In a toy hand, a cam lifts the little finger through a short sliding piece. Please design that piece.

Datum: on the sliding axis, level with the finger's pin, which lies 8 mm behind. z points up the axis, x toward the thumb.

Above, the finger's heel bears down with a round edge, 3 across and 5.8 long in x. The bearing face has to be at z −2.9 with the finger down and −0.1 with it up.

Below is a cam 3 wide, with a base circle of 10. Its shaft crosses the axis at z −23.6, tilted 13° from square and falling toward +x. The cam's profile assumes a follower radius of 1.5.

Two clear plastic guides have slots 3.5 (x) by 3.3 (y), at z −7 to −8.4 and −13 to −14.4. The cam is greased.

A push on the fingertip sends 75 N down the axis. Yearly need: 50,000.

Distances first. With the finger down, the follower's centre has to stand 6.5 mm from the shaft. Measured along the tilted axis that is 6.67, so it lies at z −16.9, and the piece is 14.05 mm from top face to foot centre.

The shank is 3.2 by 3, which leaves 0.15 a side in the slots. At 75 N it sees 75 / 9.6 = 8 MPa in compression. The tilted cam also pushes the foot sideways with 75 × tan 13° = 17.3 N, 4.1 mm below the lower guide, which adds up to 17.3 × 4.1 / 5.12 = 14 MPa in bending. Acetal yields at about 65 MPa, so it bears the 22 MPa, and at this length it won't buckle. Acetal slides well on greased plastic and is easily moulded in this shape.

The foot is a half round of 1.5 radius. Its axis is tilted 13° so that it lies parallel to the camshaft; a square foot would ride on one edge.

The head widens to 6 mm to carry the whole of the heel's edge. It is 3.7 deep with sloped shoulders, and at the bottom of the stroke it stays 0.4 above the upper guide, or 0.3 where draft thickens the guide. The gate is on the head's side, away from both bearing faces.

CAD program (CadQuery, mm):

```python
"""Little finger's push rod. Its round foot lies parallel to the camshaft. The toe under "middle" is for another finger's rod, and isn't built here.
The origin is the middle of the head's top face, which stands at the brief's z -2.9 with the finger down; x and z point as in the brief."""

import math
import cadquery as cq


def sin(a):
    return math.sin(math.radians(a))


def cos(a):
    return math.cos(math.radians(a))


LIFTED, STRUCK = 5, 25
KNUCKLE_Y = 8
KNUCKLES = {"little": (-38.5, 96, -13, LIFTED), "ring": (-20.5, 106, -10, STRUCK), "middle": (-3.5, 114, 1, STRUCK), "index": (20, 114, 0, LIFTED)}
HEEL_KNOB = 3
ROD = (3.2, 3)
ROD_HEAD = (6, 3.7)
CAM_Z = 73
CAM_BASE = 10
MID_LEAN = (LIFTED + STRUCK) / 2


def rod_top(lean):
    return -KNUCKLE_Y * sin(lean - MID_LEAN) - HEEL_KNOB / 2


def rod_length(name):
    """From the head's face to the middle of the round foot."""
    _, z, splay, _ = KNUCKLES[name]
    return rod_top(STRUCK) + (z - CAM_Z - CAM_BASE / 2 - ROD[1] / 2) / cos(splay)


name = "little"

length, splay = rod_length(name), KNUCKLES[name][2]
foot = cq.Plane(origin=(0, 0, -length), xDir=(0, 1, 0), normal=(cos(splay), 0, sin(splay)))

w, head = ROD[0] / 2, ROD_HEAD[0] / 2
half = [(head, 0), (head, 1.6 - ROD_HEAD[1]), (w + 0.6, -ROD_HEAD[1]), (w, -ROD_HEAD[1]), (w, -length - 3)]
rod = (
    cq.Workplane("XZ")
    .polyline([(-x, z) for x, z in half] + half[::-1])
    .close()
    .extrude(ROD[1] / 2, both=True)
)

r = ROD[1] / 2
below_foot = (
    cq.Workplane(foot)
    .moveTo(-r, 0)
    .threePointArc((0, -r), (r, 0))
    .lineTo(ROD[1], 0)
    .lineTo(ROD[1], -5)
    .lineTo(-ROD[1], -5)
    .lineTo(-ROD[1], 0)
    .close()
    .extrude(5, both=True)
)

result = rod.cut(below_foot)
```
